An optical deck stands on three ball-ended studs. Two are located by their seats; the third must be free to move in both level directions, so that the deck isn't strained. This part carries the third ball.

It lies in a flat-bottomed pocket in an anodised aluminium seat. The pocket is 28.1 mm wide in x and 30 mm long in y, with 5.5 mm corner radii, and the part may slide 1 mm each way in y. The ball is 16 mm across and needs 1.5 mm each way in x. It rests on a hardened pad, 14 mm across and 3 mm thick, whose top must be 6 mm above the pocket's floor.

The undersides of two fixed cross screws are 16.5 mm above that floor. The worst load is 1,530 N downward, when someone leans on the loaded deck. Movement is slow and rare. We build two a year.

Freedom is split between two motions: the shoe slides in y, and the ball moves along a slot in x. The block is 28 mm square, so it has 0.1 mm of play across the pocket and 2 mm along it. Its corners have a 6.5 mm radius, to clear the pocket's 5.5 mm.

Phosphor bronze slides well on anodised aluminium, and 1,530 N over the base is only 2 MPa. Under the ball the contact pressure is about 4 GPa, far too much for bronze, so the hardened pad sits in a 14.1 mm recess with 3 mm of bronze below it.

The slot is 16.1 mm wide and 10 mm deep. The ball's widest part lies 2 mm below the rim, where the walls guide it. A height of 16 mm passes under the cross screws with 0.5 mm to spare. The shoe is milled from solid.

CAD program (build123d, mm):

```python
"""Seat shoe."""

from build123d import *

DOWN = Vector(0, 0, -1)
ON_BASE = (Align.CENTER, Align.CENTER, Align.MIN)
LEAD_IN = 0.5
BOND = 0.1  # play of the bonded pad in its recess, and of the free ball across its slot
SEAT_SLOT = 3
STUD_D = 16
THRUST_PAD_D = 14
THRUST_PAD_T = 3
SHOE_W = 28
SHOE_H = 16
SHOE_SOCKET = 10
SHOE_R = 5.5


def holes(d, places, way, depth):
    """Flat-bottomed holes from each place along way."""
    with Locations(*[Plane(origin=Vector(place), z_dir=way) for place in places]):
        Cylinder(d / 2, depth, align=ON_BASE, mode=Mode.SUBTRACT)


def plate(x, y, radius=0, z=0):
    """A rectangle from x[0] to x[1] and y[0] to y[1], with round corners."""
    with BuildSketch(Plane.XY.offset(z)) as outline:
        with Locations((sum(x) / 2, sum(y) / 2)):
            if radius:
                RectangleRounded(x[1] - x[0], y[1] - y[0], radius)
            else:
                Rectangle(x[1] - x[0], y[1] - y[0])
    return outline.sketch


def about(width):
    return [-width / 2, width / 2]


def ball_socket(slot, z):
    with BuildSketch(Plane.XY.offset(z)) as outline:
        SlotCenterToCenter(slot, STUD_D + BOND) if slot else Circle((STUD_D + BOND) / 2)
    return outline.sketch


with BuildPart() as part:
    extrude(plate(about(SHOE_W), about(SHOE_W), SHOE_R + 1), SHOE_H)
    extrude(ball_socket(SEAT_SLOT, SHOE_H), -SHOE_SOCKET, mode=Mode.SUBTRACT)
    chamfer(part.faces().sort_by(Axis.Z)[-1].inner_wires()[0].edges(), LEAD_IN)
    holes(THRUST_PAD_D + BOND, [(0, 0, SHOE_H - SHOE_SOCKET)], DOWN, THRUST_PAD_T)

result = part.part
```
